Background: a small air cylinder opens a spring-shut gas valve. Its open end needs a cover that holds the spring and ends the stroke. Heights are from the cylinder's rim.

- Cylinder: 44 outside, thread M36 × 1 from the rim down to −6.5, bore 34 below it.
- Piston: top face at −10.5 when the valve is shut, flat outside an 18 mm spring pocket. It must stop after 0.5 mm.
- Spring: 17.5 outside, standing on the piston at −13.5. It must be 14 long when the valve is shut, where it gives 248 N.
- Air at up to 6.2 bar acts under the piston, 545 N in all. The space above it must breathe.
- The gas valve's diaphragm, with 10 bar of gas under it, lifts the piston with up to 160 N more.
- It has to come off for service with a simple tool, in a crowded cabinet; free height above the rim is 18.
- Eight per cabinet, 2,400 a year.

One turned piece does three jobs: cover, spring seat and stroke stop. All its working faces come from the lathe, so the 0.5 mm stroke needs no adjustment. Aluminium 6061 is light and quick to cut, and black anodising protects it.

A 4 mm flange, 44 across, seats on the rim and sets every depth. Below it a skirt of 24 outside and 18 inside ends at −10, just 0.5 above the resting piston. At 6.2 bar the piston presses on it with 545 N of air and up to 160 N from the diaphragm, less 277 N of spring: 428 N over 198 mm², or about 2.2 MPa.

The spring's pocket goes up to +0.5, which gives the fitted length of 14 and leaves a 3.5 mm roof. A 2 mm hole through the roof lets the space breathe. Two blind holes of 3 mm, 26 apart, take a pin spanner, so no hexagon has to stand above the flange.

The model, in FreeCAD:

```python
"""Actuator cap. Its skirt ends the stroke. Heights run along the valve's stem, with the cylinder's rim at z = 64."""

import FreeCAD as App
import Part
from FreeCAD import Vector

STROKE = 0.5
ACTUATOR_D = 44
ACTUATOR_RIM = 64
ACTUATOR_TOP = 68
ACTUATOR_THREAD = 36
ACTUATOR_THREAD_Z = 58
AIR_WAY_D = 2
CAP_PINS = (13, 3, 3)
PISTON_Z = 47
PISTON_H = 6.5
PISTON_WEB = 3.5
SPRING_POCKET = 18
STOP_SKIRT = 24
ACTUATOR_SPRING = (17.5, 2.5, 14, 18.2, 2)  # shuts with 250 N against 160 N from the diaphragm and 10 bar under it


def stepped(start, *steps):
    """Half section about z from start: each step is (diameter, to), or (diameter, diameter, to) for a cone."""
    points, z = [(0, start)], start
    for *sizes, to in steps:
        points += [p for p in ((sizes[0] / 2, z), (sizes[-1] / 2, to)) if p != points[-1]]
        z = to
    points += [(0, z), (0, start)]
    return Part.Face(Part.makePolygon([Vector(x, 0, h) for x, h in points]))


def pin_holes(top, radius, d, deep):
    return [Part.makeCylinder(d / 2, deep, Vector(x, 0, top - deep)) for x in (-radius, radius)]


stop = PISTON_Z + PISTON_H + STROKE
cap = stepped(stop, (STOP_SKIRT, ACTUATOR_THREAD_Z), (ACTUATOR_THREAD - 1.4, ACTUATOR_THREAD, ACTUATOR_THREAD_Z + 0.7), (ACTUATOR_THREAD, ACTUATOR_RIM - 1.5), (ACTUATOR_THREAD - 1.4, ACTUATOR_RIM), (ACTUATOR_D, ACTUATOR_TOP)).revolve(Vector(0, 0, 0), Vector(0, 0, 1), 360)
cap = cap.makeFillet(2, [e for e in cap.Edges if e.CenterOfMass.z > ACTUATOR_TOP - 0.01])
pocket = stepped(stop, (SPRING_POCKET, PISTON_Z + PISTON_WEB + ACTUATOR_SPRING[2]), (AIR_WAY_D, ACTUATOR_TOP)).revolve(Vector(0, 0, 0), Vector(0, 0, 1), 360)  # spring pocket and vent
cap = cap.cut([pocket] + pin_holes(ACTUATOR_TOP, *CAP_PINS))

result = cap
Part.show(result)
```
